This piston works a lock in a robot coupling: 13 mm of stroke in a 70 mm aluminium bore, with air at up to 7 bar on either side, a million times. The datum is its rear stop, a fixed boss 32 mm across with an 18 mm bore, 13 mm deep; forward is positive. It carries a 24.95 mm rod whose flat foot lies at +10 mm and has an M10 thread. The forward stop is a steel ring face, 25 to 60 mm across, at +26 mm. A spring of 42 mm outside diameter pushes from behind, from a floor at -22.5 mm. Two inductive M8 sensors with a range of 1.5 mm end 35.2 mm from the axis, at -18 and -8 mm. The first must switch at rest, the second at 8.9 mm of stroke, and neither at 13 mm. The air is dry, but water can get in while the hoses are off. Build 600 a year.

The sensors decide the material. Aluminium would be lighter but switches an inductive sensor at a much shorter distance, so I turn the piston from 430 stainless, which is magnetic and resists moisture.

A skirt reaches back to -18.6 mm. Its last 2.2 mm is a rim of 69.6 mm, which passes the sensors at 0.4 mm; ahead of it the skirt is cut back to 64 mm. So each sensor sees only the rim. At full stroke the rim's rear edge is 2.4 mm past the second sensor's axis, but 1.6 mm of the rim still lies over its 8 mm face, so that sensor may stay on when it must be off. Try a first piston with the real sensors before the batch is made. If the second still switches at 13 mm, the rim must move 1.6 mm forward, clear of that face, and both sensors must be tried again at rest and at 8.9 mm. The 60 mm skirt bore clears the spring.

The crown is 10 mm thick, with a groove for a 3 mm O-ring squeezed by 17%. A 50 mm boss stands 3 mm higher. It meets the forward stop after exactly 13 mm, and a 25 mm seat in it centres the rod. An 11 mm hole passes the M10 screw, whose head, 16 mm across and 10 mm high, lies in the rear stop's bore at rest, and a shallow recess under the rod's foot holds a seal, so air cannot leak along the screw.

CAD program (FreeCAD, mm):

```python
"""Piston, drawn at rest: the brief's datum, the rear stop, lies at z = -36, and forward is +z."""

import FreeCAD as App
import Part
from FreeCAD import Vector

LEAD = 0.5  # lead-in at the mouths of bores
CYLINDER_D = 70
CAGE_BORE = 25
CAM_FOOT = -26
PISTON_D, PISTON_BOSS_D, PISTON_TOP, PISTON_CROWN, PISTON_UNDER, PISTON_EDGE = 69.85, 50, -23, -26, -36, -38
SKIRT_D, SKIRT_BORE, SKIRT_END, PISTON_SEAL_Z = 69.6, 60, -54.6, -32
FLAG_W, WAIST_D = 2.2, 64  # the rim at the skirt's end, which passes the sensors at 0.4, and the skirt cut back ahead of it
CAM_SEAL_D, CAM_SEAL_DEPTH, CAM_SCREW_HOLE = 17, 1.2, 11
PISTON_GROOVE_W, PISTON_GROOVE_D = 3.6, 65  # for the O-ring of 3 mm cord


def turned(profile):
    """Revolves (radius, z) corners about z."""
    points = [Vector(r, 0, z) for r, z in profile]
    half = Part.Face(Part.makePolygon(points + points[:1]))
    return half.revolve(Vector(0, 0, 0), Vector(0, 0, 1), 360)


def ring(outside, inside, z0, z1):
    return [(inside / 2, z0), (outside / 2, z0), (outside / 2, z1), (inside / 2, z1)]


def groove(z, bottom_d, mouth_d, width):
    return turned(ring(max(bottom_d, mouth_d), min(bottom_d, mouth_d), z - width / 2, z + width / 2))


def solid_of(outside, inside):
    """Both run from the top down."""
    return outside + inside[::-1]


def piston_profile():
    r, seat, seal = PISTON_D / 2, CAGE_BORE / 2, CAM_FOOT - CAM_SEAL_DEPTH
    return ([(PISTON_BOSS_D / 2, PISTON_TOP), (PISTON_BOSS_D / 2, PISTON_CROWN), (r - 1, PISTON_CROWN), (r, PISTON_CROWN - 1), (r, PISTON_EDGE + LEAD), (SKIRT_D / 2, PISTON_EDGE), (SKIRT_D / 2, SKIRT_END)],
            [(seat + LEAD, PISTON_TOP), (seat, PISTON_TOP - LEAD), (seat, CAM_FOOT), (CAM_SEAL_D / 2, CAM_FOOT), (CAM_SEAL_D / 2, seal), (CAM_SCREW_HOLE / 2, seal),
             (CAM_SCREW_HOLE / 2, PISTON_UNDER), (SKIRT_BORE / 2, PISTON_UNDER), (SKIRT_BORE / 2, SKIRT_END)])


piston = turned(solid_of(*piston_profile()))
piston = piston.cut(groove(PISTON_SEAL_Z, PISTON_GROOVE_D, CYLINDER_D, PISTON_GROOVE_W))
piston = piston.cut(turned(ring(CYLINDER_D, WAIST_D, SKIRT_END + FLAG_W, PISTON_EDGE)))

result = piston
Part.show(result)
```
